A scrubber's brush deck rises on two upright guide rods. If the lifting actuator's end switch fails, something on each rod must stop the deck firmly at 70 mm of lift.
- Rod: hardened steel, ground and chromed, 25 mm across, standing on a flat plate that rises with it. The plate's top is the datum.
- Above, with the deck down, the fixed guide bush begins at 180.5 mm. Its plastic flange is 35 mm across, with the mouth chamfered to 26.1 mm, and is what the stop meets.
- The stop travels with the rod and must not scratch it at assembly.
- Force: up to 1,500 N, possibly all on one rod.
- Splash water. 400 a year.

The length follows from the travel: 180.5 − 70 = 110.5 mm. A plain tube round the rod, standing on the plate, carries the force straight down in compression.

It is sawn from aluminium tube, 32 mm outside with a 4 mm wall. The bore is reamed to 25.05 mm, so it slides over the ground rod without forcing, and the thin gap suits a retaining compound. Anodising protects the aluminium from the splash. It leaves a hard skin in the bore too, but the rod's chrome is harder still, so the sleeve does not scratch it.

The outside stays within the bush's 35 mm flange, so the end face bears from the chamfer's 26.1 mm out to 32 mm. That is about 269 mm². With all 1,500 N on one rod the pressure is 5.6 MPa, which the plastic flange can take. The sleeve needs no shoulder or thread.

The part in CadQuery (millimetres):

```python
"""Stop sleeve."""

import cadquery as cq

CHASSIS_Z, PLATE_T = 340, 8
CHASSIS_TOP = CHASSIS_Z + PLATE_T
SLEW_W = 15
GEAR_W = 16
GEAR_DROP = SLEW_W + 2 + GEAR_W
DECK_Z = 67
DECK_T = 8
COLUMN_H = 45
CARRIER_Z = DECK_Z + DECK_T + COLUMN_H + GEAR_DROP
DECK_LIFT = 70
ROD_D = 25
GUIDE_SPIGOT = 5
BUSH_FLANGE = 1.5
SLEEVE_D, SLEEVE_BORE, SLEEVE_L = 32, ROD_D + 0.05, CHASSIS_TOP - GUIDE_SPIGOT - BUSH_FLANGE - DECK_LIFT - CARRIER_Z - PLATE_T

result = (
    cq.Workplane("XY")
    .circle(SLEEVE_D / 2)
    .circle(SLEEVE_BORE / 2)
    .extrude(SLEEVE_L)
)
```
